Needed: the lower end of an actuator's outer tube, 12 a year. It centres the tube on the bearing housing, carries the rubber buffer on which the leg parks, and lets air in and out under the piston.

Heights from the housing's top face, on the leg's axis:
- Housing: a 125 mm recess, 6 mm deep.
- Flange: 28 mm thick, bored 140 mm, to be joined to this part. Its screw heads come within 87 mm of the axis.
- Tube: 146.05 mm outside, 127 mm inside, lower end at 165 mm.
- Buffer: rubber ring, 122 by 78 mm, standing inside the tube at 165 mm.
- A 63 mm screw turns through the middle.
- The piston sweeps 9,550 mm² at 1 m/s; the air leaves through M12 × 1.5 breather filters.
- Loads: 20 kN on the buffer, 3 kN m of bending.

This part links flange, tube and buffer in one line, so it is turned from heavy S355 tube and welded to its neighbours. The bore stays as sold, 76.2 mm, and clears the screw by 6.6 mm a side.

From below there is a 124.94 mm spigot, 5 mm long in its 6 mm recess so that it can't bottom; a 139.9 mm neck for the flange; and a 152 mm body. The body leaves 11 mm to the screw heads for the flange's weld.

At the top a 162 mm collar forms a socket 40 mm deep that holds the tube straight for welding. Its floor, at 165 mm, is the buffer's seat. The neck bears only 3,000,000 / 245,000 = 12 MPa in bending.

Four M12 × 1.5 ports at 139 mm reach the bore. Their 10.5 mm holes total 346 mm², so the air passes at about 28 m/s. They are drilled after welding.

CAD program (build123d, mm):

```python
"""Tube foot."""

from collections import namedtuple
from build123d import *

Turned = namedtuple("Turned", "z outside bore edge", defaults=((), 1))
PITCH = {5: 0.8, 6: 1, 8: 1.25, 10: 1.5, 12: 1.75, 16: 2, 20: 2.5, 24: 3}
LEAD_IN = 1
EDGE_BREAK = 0.5  # of the cut edges that a hand meets
DOWN = (Align.CENTER, Align.CENTER, Align.MAX)
YOKE_BACK = 101
CASE_HIGH = 204
HOUSING_Z = YOKE_BACK + CASE_HIGH
HOUSING_T = 30
TUBE_SPIGOT = 125
TUBE_D = 146.05
TUBE_FROM = 500
FOOT_Z = HOUSING_Z + HOUSING_T
FOOT_T = 28
FOOT_NECK = 140
FOOT_D = 152
FOOT_BORE = 76.2
COLLAR_D, COLLAR_BELOW, COLLAR_ABOVE = 162, 12, 40  # the socket that takes the tube's end
FOOT_L = TUBE_FROM - FOOT_Z
TUBE_FOOT = Turned(-5, [(TUBE_SPIGOT - 0.06, 0), (FOOT_NECK - 0.1, FOOT_T), (FOOT_D, FOOT_L - COLLAR_BELOW), (COLLAR_D, FOOT_L + COLLAR_ABOVE)],
                   [(FOOT_BORE, FOOT_L), (TUBE_D + 0.25, FOOT_L + COLLAR_ABOVE)])
BREATHER_ANGLES, BREATHER_Z, PORT_THREAD = (45, 135, 225, 315), (474, 2638), 14


def contour(rows, z, side, edge):
    """(radius, z) along an outside (side 1) or a bore (side -1); standing corners are chamfered, those of grooves are not, and a shoulder over a relief is broken."""
    radii = [d / 2 for d, _ in rows]
    groove = [0 < k < len(rows) - 1 and r > 0 and side * (radii[k - 1] - r) > 0 < side * (radii[k + 1] - r) for k, r in enumerate(radii)]
    points = []
    for k, (r, (_, top)) in enumerate(zip(radii, rows)):
        for other, at, way in ((k - 1, z, 1), (k + 1, top, -1)):
            step = (0 if groove[other] else side * (r - radii[other])) if 0 <= other < len(rows) else r
            shoulder = side > 0 and 0 <= other < len(rows) and groove[other] and r > radii[other - way]
            size = min(edge, EDGE_BREAK if shoulder else step / 2)
            points += [(r - side * size, at), (r, at + way * size)][::way] if size > 0 else [(r, at)]
        z = top
    return points


def section(points):
    return Face(Wire.make_polygon([(r, 0, z) for r, z in points]))


def profile(shape):
    """Half the section of a turned shape."""
    bore = shape.bore or [(0, shape.outside[-1][1])]
    return section(contour(shape.outside, shape.z, 1, shape.edge) + contour(bore, shape.z, -1, min(shape.edge, LEAD_IN))[::-1])


def turned(shape):
    with BuildPart() as part:
        revolve(profile(shape), Axis.Z)
    return part.part


def from_side(radius, z, angles):
    """Places round a cylinder; their z points outward, their x down."""
    return [Rot(0, 0, angle) * Pos(radius, 0, z) * Rot(0, 90, 0) for angle in angles]


def drill(places, diameter, depth, lead_in=0):
    with Locations(*places):
        Cylinder(diameter / 2, depth, align=DOWN, mode=Mode.SUBTRACT)
        if lead_in:
            Cone(diameter / 2, diameter / 2 + lead_in, lead_in, align=DOWN, mode=Mode.SUBTRACT)


def core_size(thread, pitch=None):
    return round(thread - (pitch or PITCH[thread]) + 0.01, 1)


FOOT_PORTS = from_side(FOOT_D / 2, BREATHER_Z[0] - FOOT_Z, BREATHER_ANGLES)
blank = turned(TUBE_FOOT)
ports = FOOT_PORTS

with BuildPart() as part:
    add(blank)
    drill(ports, 12, PORT_THREAD)
    drill(ports, core_size(12, 1.5), FOOT_D / 3)

result = part.part
```
